- Sheets stack into the core of a ten-pole permanent-magnet rotor, 25 mm long in two equal packs.
- Shaft: knurled seat of 14.04 mm, with one keyway 2.5 wide and 0.9 deep.
- Magnets: ten to a pack, bonded on; inner radius 11.68 mm, each spanning 31.5°, sides 1.3 mm high.
- The two rows of magnets must stand 3° apart about the shaft, to cancel cogging.
- Duty: 1.91 N m peak, 6,000 rpm, magnets at about 100 °C.
- Inertia should stay low.
- Fifty sheets a rotor, 60,000 rotors: 3,000,000 a year.

Three million sheets of 0.5 mm electrical steel a year call for a compound die. Cutting bore, tongue and outline in one stroke also keeps the magnet seats true to the shaft.

The 23.3 mm outside leaves 0.03 mm for the bond. Ten ribs, 0.7 mm wide and 0.5 mm high, space the magnets with about 0.1 mm free on each side. They are lower than the magnets' 1.3 mm edges, so they carry little flux past them.

The 3° step needs no second die. The ribs lie 1.5° off the position they would have if symmetrical about the tongue. Turn a pack over and they lie 1.5° off the other way. The tongue is 2.45 mm wide and 0.75 mm high, which leaves 0.05 mm across the keyway and 0.15 mm at its floor. It only sets the angle; the press fit on the 14 mm bore carries the torque.

The model, in CadQuery:

```python
"""Rotor lamination. Ten small ribs space the magnets. They lie half the stagger off symmetry about the tongue, so the second pack is the first one turned over."""

import cadquery as cq

CORE_SEAT_D = 14
SHEET = 0.5
POLES, STAGGER = 10, 3  # two rows of magnets, half a cogging period apart
CORE_D, CORE_RIB_W, CORE_RIB_H = 23.3, 0.7, 0.5
CORE_KEY_W, CORE_KEY_H = 2.45, 0.75  # the tongue in each sheet's bore

tongue = (
    cq.Workplane("XY", origin=(CORE_SEAT_D / 2, 0, 0))
    .rect(2 * CORE_KEY_H, CORE_KEY_W)
    .extrude(SHEET)
    .edges("|Z")
    .fillet(SHEET / 2)
)

lamination = (
    cq.Workplane("XY")
    .circle(CORE_D / 2)
    .circle(CORE_SEAT_D / 2)
    .extrude(SHEET)
    .polarArray(CORE_D / 2, 180 / POLES - STAGGER / 2, 360, POLES)
    .rect(2 * CORE_RIB_H, CORE_RIB_W)
    .extrude(SHEET)
    .union(tongue)
)

result = lamination
```
